In a robot joint's gear train this pinion passes on the torque of the wheel fixed to it, at 3,000 rpm and up to 0.17 N m. Heights count from the plane on which that wheel sits. The wheel is 1.2 mm thick with a 4.00 mm bore. Below the plane, the pinion drives a 52-tooth wheel at a ratio of 3.25: module 0.3, 20°, profile shift -0.5, axis 10.2 mm away, face from 0.3 to 1.7 mm down. It runs on a fixed, greased pin of 1.99 mm, between a thrust collar 1.8 mm below the plane and a cover 1.5 mm above it. Make 3,000 a year.

The ratio gives 16 teeth. A shift of +0.5 matches the wheel's and makes the tip 5.7 mm and the root 4.35 mm. The teeth are 1.8 mm long and so cover the whole driven face.

Cut in one piece with its own wheel, the pinion would have no room for the hob to run out. So it has a round stub of 4.02 mm, thinner than the tooth root: the hob passes over it, and the tooth ends form the shoulder on which the wheel stops. The 0.02 mm press centres the wheel, and a laser weld carries the torque.

The stub stands 0.2 mm proud of the wheel, so a small ring rubs on the cover and not the wheel's face. It leaves 0.1 mm of end play.

16MnCr5 welds while soft and is case-hardened afterwards. The 2.03 mm bore is reamed after welding, before hardening, with 0.04 mm of play on the pin.

The part in CadQuery (millimetres):

```python
"""First pinion."""

import math
import cadquery as cq

PRESSURE_ANGLE = 20
PINIONS = {1: (0.3, 16, 0.5), 2: (0.3, 16, 0.25), 3: (0.4, 13, 0.35), 4: (0.5, 13, 0.4)}  # module, teeth, shift
BACKLASH, ROOT_FILLET = 0.02, 0.4  # off each tooth; in modules
WHEEL_WIDTH = {1: 1.2, 2: 1.4, 3: 2.1, 4: 4.2}
PINION_LENGTH = {1: 1.8, 2: 2.5, 3: 4.7, 4: 7.4}
STUB_D, STUB_PRESS, STUB_LEAD_IN = {1: 4, 2: 4, 3: 4, 4: 5}, 0.02, 0.15
COLLAR, TOOTH_CHAMFER = 0.2, 0.1  # the stub stands proud of its wheel as a thrust face
AXLE_D, RUNNING_FIT = {1: 2, 2: 2.5, 3: 2, 4: 3}, 0.03  # the bores of gears 1 to 3 are too fine to grind, so they are reamed and have 0.04 of play instead of being lapped


def tip_d(gear):
    module, teeth, shift = gear
    return module * (teeth + 2 + 2 * shift)


def root_d(gear):
    module, teeth, shift = gear
    return module * (teeth - 2.5 + 2 * shift)


def polar(radius, degrees):
    return radius * math.cos(math.radians(degrees)), radius * math.sin(math.radians(degrees))


def bore(diameter, z0, z1, sink):
    """The cutter for a hole from z0 to z1, with a lead-in at both mouths."""
    radius = diameter / 2
    wall = [(radius + sink, z0), (radius, z0 + sink), (radius, z1 - sink), (radius + sink, z1)]
    return cq.Workplane("XZ").polyline([(0, z0), *wall, (0, z1)]).close().revolve(360, (0, 0, 0), (0, 1, 0))


def tooth_outline(gear, z):
    """Involute teeth, the first on +X."""
    module, teeth, shift = gear
    angle, pitch = math.radians(PRESSURE_ANGLE), module * teeth / 2
    base, tip, root = pitch * math.cos(angle), tip_d(gear) / 2, root_d(gear) / 2
    thick = module * (math.pi / 2 + 2 * shift * math.tan(angle)) - BACKLASH

    def flank(radius, centre, side):
        pressure = math.acos(min(base / radius, 1))
        half = thick / (2 * pitch) + math.tan(angle) - angle - math.tan(pressure) + pressure
        return polar(radius, centre + side * math.degrees(half))

    step = 360 / teeth
    start = max(base, root + ROOT_FILLET * module)
    outline = cq.Workplane("XY", origin=(0, 0, z)).moveTo(*flank(start, 0, -1))
    for centre in (k * step for k in range(teeth)):
        rising, falling = ([flank(r, centre, side) for r in (start, (start + tip) / 2, tip)] for side in (-1, 1))
        outline = (
            outline.threePointArc(rising[1], rising[2])
            .threePointArc(polar(tip, centre), falling[2])
            .threePointArc(falling[1], falling[0])
            .threePointArc(polar(root, centre + step / 2), flank(start, centre + step, -1))
        )
    return outline.close()


n = 1

top, foot = WHEEL_WIDTH[n] + COLLAR, -PINION_LENGTH[n]
stub = (
    cq.Workplane("XY")
    .circle((STUB_D[n] + STUB_PRESS) / 2)
    .extrude(top)
    .faces(">Z")
    .edges()
    .chamfer(STUB_LEAD_IN)
)
pinion = (
    tooth_outline(PINIONS[n], foot)
    .extrude(-foot)
    .union(stub)
    .cut(bore(AXLE_D[n] + RUNNING_FIT, foot, top, TOOTH_CHAMFER))
)

result = pinion
```
